Under a robot's 6.35 mm base plate a steel bumper bracket slides about with every touch, and something must keep the two coated faces apart. The gap between them is 2.3 mm, of which at least 0.5 mm must stay free for scatter and paint. A plastic stem of 14 mm diameter passes through; it travels 34 mm along and 8 mm to either side in a hole 30 mm wide. The bracket offers a flat of at least 16 mm around the stem's axis. Loads are light: an upward knock on a 3 kg bumper. The place is wet and gritty, and nobody will grease it. Four per robot make 1,200 a year.

It has to slide dry on powder coat without wearing through it, so I choose acetal, which also ignores water. A flat ring is all it takes, cut by laser from 1.5 mm sheet. In a gap of 2.3 mm that leaves 0.8 mm of play, more than the 0.5 asked for.

The outside is 36 mm. When the stem stands in the middle of the 30 mm hole, the ring still overlaps the plate by 3 mm on each side. With the stem 8 mm to one side it overlaps by 11 mm there, but its other edge ends 5 mm short of the plate. On a loose ring a jolt could then tip that free edge: 0.8 mm of play, 11 mm in from the near edge, would become 0.8 × 36 / 11 = 2.6 mm at the far one. That is 1.8 mm up into the hole, where the ring could catch and jam as the bumper comes back. It overhangs the bracket's flat by 2 mm at the narrowest place, which does no harm at this load.

A bore only 0.2 mm clear of the stem all round would be loose enough to let the ring tip so far. I therefore make the bore 13.9 mm, so that the ring grips the stem and stays square to it. That stretches it by 0.1 / 14 = 0.7%, which acetal bears easily, and it still pushes on by hand. It needs no other fastening.

CAD program (FreeCAD, mm):

```python
"""Glide washer."""

import FreeCAD as App
import Part
from FreeCAD import Vector

GLIDE_D = 36
GLIDE_STEM = 14
GLIDE_WASHER_T = 1.5

outer = GLIDE_D
inner = GLIDE_STEM - 0.1  # grips the stem, so that the ring can't tip up into the hole

ring = Part.makeCylinder(outer / 2, GLIDE_WASHER_T)
hole = Part.makeCylinder(inner / 2, GLIDE_WASHER_T + 2, Vector(0, 0, -1))

result = ring.cut(hole)
Part.show(result)
```
